A worm shaft runs in two 608 ball bearings (8 × 22 × 7 mm) in an aluminium carrier, and must have no end float. Something has to fill the space between the outer bearing and the plate that closes the bore.

- Bore: 22 mm. The bearing's outer face lies nominally 1 mm below the carrier's face, and this varies from one unit to the next.
- The plate is flat, is screwed to the carrier, and has an 18 mm hole round the shaft.
- The bearing's inner ring, 12.5 mm across, turns; the part must not touch it.
- Thrust: up to 445 N along the shaft, in both directions.
- Greased and enclosed.
- Two per robot, 240 a year.

Holding the bearing depth to a few hundredths on every carrier would cost more than measuring it. So this is a ring picked by thickness, nominally 1 mm, in steps of 0.02 mm. The fitter chooses the one that stands 0.02 mm proud of the carrier. Screwing the plate down then presses the outer ring and takes out the float.

The outside is 21.8 mm, which drops into the 22 mm bore. The inside is 17 mm, over 2 mm clear of the turning inner ring. The plate backs it from 18 to 21.8 mm, an area of 119 mm², so 445 N press it with 3.7 MPa.

Stainless 304 does not creep. Near 1 mm its shim stock is sold in steps of about 0.1 mm, so the steps of 0.02 mm have to be ground. The rings are laser cut from 1.5 mm sheet, ground on both faces to their thickness and tumbled, since a burr would spoil a 0.02 mm step.

CAD program (build123d, mm):

```python
"""Worm shim."""

from build123d import *

WORM_SHIM = (17, 21.8, 1)  # picked in steps of 0.02 to stand 0.02 proud of the carrier: the motor plate then preloads both bearings


def polygon(points):
    return Face(Wire.make_polygon([Vector(p) for p in points]))


def half_section(*points, edge=0.5):
    """The sketch of a turned piece from its corners (diameter, z), outside upward first. Square outer corners are chamfered."""
    rim, out = [Vector(d / 2, 0, z) for d, z in points], []
    for a, b, c in zip(rim[-1:] + rim, rim, rim[1:] + rim[:1]):
        come, go = (b - a).normalized(), (c - b).normalized()
        broken = edge and b.X > 0 and come.cross(go).Y < -0.95 and min((b - a).length, (c - b).length) > 1.5
        out += [b - come * edge, b + go * edge] if broken else [b]
    return polygon(out)


def sleeve(bore, outside, length, edge=0.3):
    return half_section((outside, 0), (outside, length), (bore, length), (bore, 0), edge=edge)


def make_ring(bore, outside, length, edge=0):
    with BuildPart() as part:
        revolve(sleeve(bore, outside, length, edge), Axis.Z)
    return part.part


result = make_ring(*WORM_SHIM)
```
